Under an ice cream nozzle, a paper cup turns on a small motor while it fills. This part holds the cup. Heights count from the underside of the bearing's housing.
- Cup: base 56 mm, widening by 1 mm in diameter every 4 mm of height, 48 mm high; 0.3 kg full.
- Bearing: bore 20 mm, from 2 to 9 mm; inner ring 23.8 mm across.
- Motor shaft: 6 mm with a flat, ending at 14.7 mm.
- Housing: 53 mm across, top at 9 mm, with screw heads up to 12 mm.
- The part rises into an 80 mm hole to hand over the cup.
- 60 rpm, 0.5 N m; splashed with mix and washed daily.
- 300 a year.

Mix will run down the cup, so the holder doubles as a roof for its bearing. The bowl is 70 mm across: it overhangs the 53 mm housing by 8.5 mm all round and still passes the 80 mm hole with 5 mm to spare. Its underside at 14 mm clears the screw heads by 2 mm. The shaft's bore stops 2.5 mm below the bowl's floor, so nothing leaks through.

The pocket follows the cup's taper with 0.4 mm of play. It holds the lowest 12 mm; a 4 mm lead-in above that still leaves 32 mm of the cup for the customer's fingers. A 20.03 mm journal presses into the bearing. An M3 set screw at 11.2 mm bears on the shaft's flat, and its key passes between bowl and housing. Acetal is washable and turns cleanly from rod in two set-ups.

The model, in build123d:

```python
"""Cup holder. It overhangs the bearing as a splash cover, and its floor is closed over the motor's shaft."""

from build123d import *

X, Y, Z = Vector(1, 0, 0), Vector(0, 1, 0), Vector(0, 0, 1)
CUT = Mode.SUBTRACT
BALL_BORE = 20
SPINNER_H = 9
HOLDER_D, HOLDER_FLOOR, HOLDER_H, HOLDER_SET, HOLDER_BORE_L = 70, 19, 35, 11.2, 16.5
CUP_RIM = 72
CUP_BASE = 56
CUP_H = 48
GEAR_MOTOR_SPUR_SHAFT = 6  # shaft diameter


def at(x, y, z, up=Z, side=None):
    """A place whose z axis points along up."""
    return Plane((x, y, z), x_dir=side or (Y if abs(up.X) > 0.9 else X), z_dir=up).location


def holes(d, points, depth, way=Z):
    """Holes from each point along way; a point without z lies on z = 0."""
    with Locations(*[at(*(*p, 0)[:3], way) for p in points]):
        Cylinder(d / 2, depth, align=(Align.CENTER, Align.CENTER, Align.MIN), mode=CUT)


def figure(points, r=0, plane=Plane.XY):
    """A closed outline through the points, its corners rounded by r, as a sketch."""
    with BuildSketch(plane) as sketch:
        with BuildLine():
            Polyline(*points, close=True)
        make_face()
        if r:
            fillet(sketch.vertices(), r)
    return sketch.sketch


def turned(profile):
    """Revolves an outline of (diameter, z) about z."""
    revolve(figure([(d / 2, z) for d, z in profile], plane=Plane.XZ), Axis.Z)


def cup_d(z):
    """A cup's outside at z over its base."""
    return CUP_BASE + (CUP_RIM - 4 - CUP_BASE) * z / CUP_H


mouth, journal = cup_d(HOLDER_H - HOLDER_FLOOR) + 0.4, BALL_BORE + 0.03
with BuildPart() as holder:
    turned([(0, 1), (journal - 1, 1), (journal, 1.5), (journal, SPINNER_H), (23, SPINNER_H), (23, 14), (HOLDER_D, 14), (HOLDER_D, HOLDER_H), (mouth + 5, HOLDER_H),
            (mouth - 1, HOLDER_H - 4), (CUP_BASE + 0.4, HOLDER_FLOOR), (0, HOLDER_FLOOR)])
    holes(GEAR_MOTOR_SPUR_SHAFT, [(0, 0)], HOLDER_BORE_L)
    holes(3, [(0, 0, HOLDER_SET)], 12, X)

result = holder.part
```
